This member ties the two side plates of a rope-lifted carriage together and takes the rear ends of the winch's bearers.

Datum: the carriage's centre plane (y, left positive) and the lower edge of the side plates (z). The side plates' inner faces are at y ±355. A drive tray lies on top, underside at z 32. Two bearers, 40 wide and 12 thick, butt against the front face at y ±104.5, with their tops at about z 0. The carriage's wheels land first; the last stop below is a 30 mm rubber buffer at y -104, whose face then stands at z -42.

A 16 mm wide roller chain passes underneath at y -147.5; its upper edge reaches z -39 at the rear face and falls toward the front. When the overload hub slips, the ropes make each bearer push up with 2.4 kN. We build 300 carriages a year.

Tray and buffer fix the height, z -42 to 32, and the side plates the length, 710 mm. What remains is thickness, and how the chain gets past.

The chain would cut 3 mm into the lower edge. I notch the edge 36 mm wide and 10 deep, with 8 mm corner radii. That leaves 7 mm above the chain and 10 on each side, and the notch ends 10 mm short of the buffer.

The notch is also the weakest section, 64 mm high. In 4 mm plate it has 2,730 mm3. The bearer's 2.4 kN acts there on about 218 mm from the side plate, which gives some 190 MPa. S235 stands that for the rare case of a slipping hub, with a modest margin, though what the chain's pull adds is to be tested; 3 mm would reach about 255 and yield. A flat laser-cut plate, welded to its neighbours, is enough.

The model, in build123d:

```python
"""Cross rail, drawn flat: x here is the carriage's y, and y its height z; the thickness runs forward from the rear face at z = 0."""

from build123d import *

FROM_EDGE = (Align.CENTER, Align.MIN)
BODY_W = 720
SKIN_T = 2
FRAME_T = 3
PLATE_T = 4
SIDE_OUT = BODY_W / 2 - SKIN_T
SIDE_IN = SIDE_OUT - FRAME_T
CROSS_RAIL_Z = -42
TRAY_Z = 32
PILLOW_Y = 104.5
PILLOW_RING = 17.5
LIFT_CHAIN = dict(pitch=15.875, roller=10.16, tooth=9, plate=14.7, side=3.2)  # ISO 606 10B-1
LIFT_SPROCKET_L = 30
SPROCKET_Y = PILLOW_Y + PILLOW_RING + LIFT_SPROCKET_L
LIFT_Y = -SPROCKET_Y + LIFT_CHAIN["tooth"] / 2

with BuildPart() as rail:
    with BuildSketch():
        with Locations((0, CROSS_RAIL_Z)):
            Rectangle(2 * SIDE_IN, TRAY_Z - CROSS_RAIL_Z, align=FROM_EDGE)
        with Locations((LIFT_Y, CROSS_RAIL_Z)):  # room for the chain's lower run
            RectangleRounded(36, 20, 8, mode=Mode.SUBTRACT)
    extrude(amount=PLATE_T)

result = rail.part
```
